Between a robot arm's first and second shoulder joints runs a short link, which also leads the arm's cables. Distances are taken from the first joint's output face, along its axis.

- Output: 70 mm face, 40 mm pilot standing 2 mm proud, eight M3 threads on a 62 mm circle from 22.5°.
- Second joint: a flat tongue 14 mm thick and 50 mm wide, centred on the axis, ending at 46 mm. It has holes for M5 screws at 53 and 67 mm, ±11 mm across. Its round body begins at 96 mm.
- Cables: a bundle of about 5 mm with a plug of 10.2 × 5.2 mm. It enters on the axis and leaves beside the tongue, 12.5 mm off the axis.
- Load: 85 Nm of twist, and 85 Nm of bending in the tongue's plane.
- 10 a year.

A tube carries twist and bending and hides the cables, so the link is turned from 6061-T6 bar and milled at one end. With 54 mm outside and 38 mm inside, 85 Nm of bending gives only 7 MPa. The size comes from the tongue, which needs a wide seat.

A 6 mm flange, 70 mm across, takes the M3 screws, and a 40 mm recess centres it.

The far end is left solid and cut to a half lap 28 mm long. The tongue lies on its flat and butts against the shoulder. Four M5 threads hold it. Without the shoulder's help each would take 85,000 / (4 × 13) = 1.6 kN.

The plug measures 11.5 mm across its corners, so a 12 mm hole leads it through the 6 mm floor beside the tongue. The link ends at 74 mm, 22 mm short of the next joint.

The part in CadQuery (millimetres):

```python
"""Shoulder neck."""

import cadquery as cq

CLEAR = {2: 2.4, 2.5: 2.9, 3: 3.4, 4: 4.5, 5: 5.5, 6: 6.6, 8: 9}
LEAD_IN = 0.5

out_d = 70
out_pcd = 62
screw = 3
pilot_d = 40

SPIGOT = 2
ROLL_T = 14
LINK_FLANGE, LAP, LAP_SCREWS = 6, 28, [(a, b) for a in (7, 21) for b in (-11, 11)]  # lap screws: from the shoulder, across
NECK_TUBE_D = 54
NECK_TUBE_L = 74
TUBE_BORE = 38
TUBE_CABLE_X = -12.5
TUBE_CABLE_D = 12


def link_profile(d, length):
    pilot, c, floor = pilot_d / 2, LEAD_IN, length - LAP - 6
    return [(0, length), (d / 2 - c, length), (d / 2, length - c), (d / 2, LINK_FLANGE), (out_d / 2 - c, LINK_FLANGE), (out_d / 2, LINK_FLANGE - c), (out_d / 2, 0),
            (pilot + c, 0), (pilot, c), (pilot, SPIGOT + 2), (TUBE_BORE / 2, SPIGOT + 2), (TUBE_BORE / 2, floor), (0, floor)]


d = NECK_TUBE_D
length = NECK_TUBE_L
plate = ROLL_T

link = (
    cq.Workplane("XZ")
    .polyline(link_profile(d, length))
    .close()
    .revolve(360, (0, 0, 0), (0, 1, 0))
)
link = (
    link.copyWorkplane(cq.Workplane("XY"))
    .polarArray(out_pcd / 2, 22.5, 360, 8)
    .circle(CLEAR[screw] / 2)
    .cutBlind(LINK_FLANGE)
)
link = link.cut(
    cq.Workplane("XY", origin=(plate / 2 - d / 2, 0, length - LAP))
    .box(d, d, LAP, centered=(True, True, False))
)
link = (
    link.copyWorkplane(cq.Workplane("YZ", origin=(plate / 2, 0, length - LAP)))
    .pushPoints([(y, z) for z, y in LAP_SCREWS])
    .circle(5 / 2)
    .cutBlind(d / 2)
)
link = (
    link.copyWorkplane(cq.Workplane("XY", origin=(TUBE_CABLE_X, 0, length - LAP)))
    .circle(TUBE_CABLE_D / 2)
    .cutBlind(-7)
)

result = link
```
